What it does: gives the rider of a rice transplanter a hold on the right of the seat, and carries one end of a rail that crosses behind him.

- Datum: the middle of the front foot plate's top face.
- Two foot plates, 86 x 40 mm and level with each other; the second is 250 mm to the rear. The handrail is welded to both.
- The crossing rail is a 25 mm tube. Its axis meets the handrail 250 mm to the rear, 97 mm outboard and 701 mm up.
- The hold should be reachable both sitting and standing, 700 to 800 mm above the feet.
- Load: a 90 kg rider steadying himself, taken as 300 N sideways at the top.
- Outdoors, wet gloves.
- 100 a year.

Two uprights and a top bar could be cut and welded, but bends leave no corners to catch a sleeve and save the welds there. So it is a single 32 x 2 mm S235 tube with five bends, all at 50 mm radius, so that the bender keeps one former. A diameter of 32 mm fills a gloved hand.

The top bar runs 764 mm above the feet, 63 mm over the crossing rail. The rear leg rises 95 mm, slants outboard and then stands upright at 97 mm, so the crossing rail meets a straight, vertical tube and needs only a simple cope. The front leg leans out gradually to 83 mm.

With 300 N at the top and no help from the crossing rail, each leg takes 300 x 0.764 / 2 = 115 Nm. The section modulus is 1,331 mm³, so the stress is 86 MPa.

CAD program (CadQuery, mm):

```python
"""Right handrail, drawn in the machine's place: the middle of the front foot plate's top face is at (-835, 880, 765). Outboard is -x, rearward +y, up +z."""

import cadquery as cq

HANDRAIL_TUBE = (32, 2, 50)
HANDRAIL_Y = (880, 1130)
HANDRAIL_X = 932
HANDRAIL = [(835, HANDRAIL_Y[0], 765), (835, HANDRAIL_Y[0], 850), (918, HANDRAIL_Y[0], 1529), (HANDRAIL_X, HANDRAIL_Y[1], 1529), (HANDRAIL_X, HANDRAIL_Y[1], 925), (835, HANDRAIL_Y[1], 860), (835, HANDRAIL_Y[1], 765)]


def bent(points, size):
    """Sweeps tube or rod (diameter, wall, bend radius) through corners."""
    d, wall, radius = size
    corners = [cq.Vector(*p) for p in points]
    path = cq.Wire.makePolygon(corners).fillet(radius)
    section = cq.Workplane(cq.Plane(origin=points[0], normal=corners[1] - corners[0])).circle(d / 2)
    if wall:
        section = section.circle(d / 2 - wall)
    return section.sweep(cq.Workplane(obj=path))


def handed(points, side):
    return [(side * p[0], *p[1:]) for p in points]


side = -1

result = bent(handed(HANDRAIL, side), HANDRAIL_TUBE)
```
